- Outer half of a two-part cover that clasps the middle of a drone's front leg. It gives the front legs the same broad knee as the rear ones, which carry antennas.
- Datum: a 4.5 mm hole through the leg's flat side, on the leg's axis; z up the leg, y outward from the leg's mid-plane.
- Leg: an oval tube, 40 × 20 mm with corner radius 9.5 mm and a 1 mm wall. It may not be drilled again.
- Other half: it meets this one at the mid-plane and has 2.3 mm holes at x ±31, z 22 and x ±24.5, z −34.
- Screws: 2.9 × 13 mm thread-forming, heads 5.5 mm across, driven from this side.
- It bears no landing load, but must not slide or turn on the leg.
- Outdoors; light weight matters.
- 200 a year.

The cover must grip a finished tube without new holes. Each half therefore stops 0.3 mm short of the mid-plane, so the four screws pull the halves on to the leg before they meet. A 4 mm peg enters the leg's hole and keeps the cover from sliding.

The shell round the leg is 2.5 mm thick and 92 mm long. Flat cheeks stand out on both sides, 76 mm wide near the top and 58 mm at the bottom, to reach the screws. They are 8 mm deep but hollow from the inside, with 2 mm walls. Solid blocks remain at the screws, with 3.2 mm holes and 6.2 mm recesses for the heads.

I print it in PA12: the hollow, the peg and the oval seat come in one piece, without a mould.

The model, in FreeCAD:

```python
"""Front knee half."""

import FreeCAD as App
import Part
from FreeCAD import Vector

LEG_W = 40
LEG_T = 20
LEG_R = 9.5
LEGS = {"Front": (-298, 7.5, 248, 92), "Rear": (252, 0, 135, 120)}  # foot x, rake, middle and length of the knee
KNEE_WALL, KNEE_T, KNEE_W, KNEE_SPLIT, PEG_D = 2.5, 8, (76, 58), 0.3, 4
SIDES = (1, -1)  # starboard, port
X = Vector(1, 0, 0)
Y = Vector(0, 1, 0)
Z = Vector(0, 0, 1)


def span(x, y, z):
    return Part.makeBox(x[1] - x[0], y[1] - y[0], z[1] - z[0], Vector(x[0], y[0], z[0]))


def rod(point, d, depth, above=0.0):
    """A cylinder along Y that goes down from a point."""
    return Part.makeCylinder(d / 2, depth + above, point - Y * depth, Y)


def rounded(points, r, less=0.0):
    """A convex, counterclockwise outline in XY with round corners, then drawn in by less."""
    corners = []
    for i, (x, y) in enumerate(points):
        before, after = points[i - 1], points[(i + 1) % len(points)]
        n1 = Vector(y - before[1], before[0] - x, 0).normalize()
        n2 = Vector(after[1] - y, x - after[0], 0).normalize()
        middle = (n1 + n2).normalize()
        centre = Vector(x, y, 0) - middle * (r / middle.dot(n1))
        corners.append([centre + n * (r - less) for n in (n1, middle, n2)])
    edges = []
    for i, corner in enumerate(corners):
        edges.append(Part.LineSegment(corners[i - 1][2], corner[0]).toShape())
        edges.append(Part.Arc(*corner).toShape())
    return Part.Face(Part.Wire(edges))


def upright(face, low=10, high=200):
    return face.translated(Z * low).extrude(Z * (high - low))


def leg_section(less=0.0):
    x, y = LEG_W / 2, LEG_T / 2
    return rounded([(-x, -y), (x, -y), (x, y), (-x, y)], LEG_R, less)


def knee_screws(end):
    """All four heads lie in the outer half."""
    high = LEGS[end][3] / 2
    return [Vector(s * x, KNEE_T - 2, z) for x, z in ((KNEE_W[0] / 2 - 7, high - 24), (KNEE_W[1] / 2 - 4.5, 12 - high)) for s in SIDES]


def make_knee_half(end):
    high, (top, bottom) = LEGS[end][3] / 2, KNEE_W
    half = upright(leg_section(-KNEE_WALL), -high, high)
    half = half.makeChamfer(1.2, [e for e in half.Edges if abs(abs(e.CenterOfMass.z) - high) < 1e-6])

    outline = [(-bottom / 2, 2 - high), (bottom / 2, 2 - high), (top / 2, high - 16), (LEG_W / 2, high - 3), (-LEG_W / 2, high - 3), (-top / 2, high - 16)]
    cheeks = rounded(outline, 5).rotated(Vector(), X, 90).extrude(Y * KNEE_T)
    half = half.fuse(cheeks).removeSplitter()

    # the cheeks are hollow
    depth = KNEE_T - 2
    hollow = rounded(outline, 5, 2).rotated(Vector(), X, 90).extrude(Y * depth)
    hollow = hollow.cut(span((-LEG_W / 2 - KNEE_WALL, LEG_W / 2 + KNEE_WALL), (-1, depth + 1), (-high, high)))
    for p in knee_screws(end):
        hollow = hollow.cut(span((p.x - top / 2, p.x + top / 2), (-1, depth + 1), (p.z - 5, p.z + 5)))
    half = half.cut(hollow)

    half = half.cut(span((-top, top), (-LEG_T, KNEE_SPLIT), (-high - 1, high + 1)))
    half = half.cut(upright(leg_section(), -high, high))
    half = half.fuse(rod(Vector(0, LEG_T / 2 + 1, 0), PEG_D, 4))
    for screw in knee_screws(end):
        half = half.cut(rod(screw, 3.2, KNEE_T)).cut(rod(screw, 6.2, 0, 10))
    return half.removeSplitter()


result = make_knee_half("Front")
Part.show(result)
```
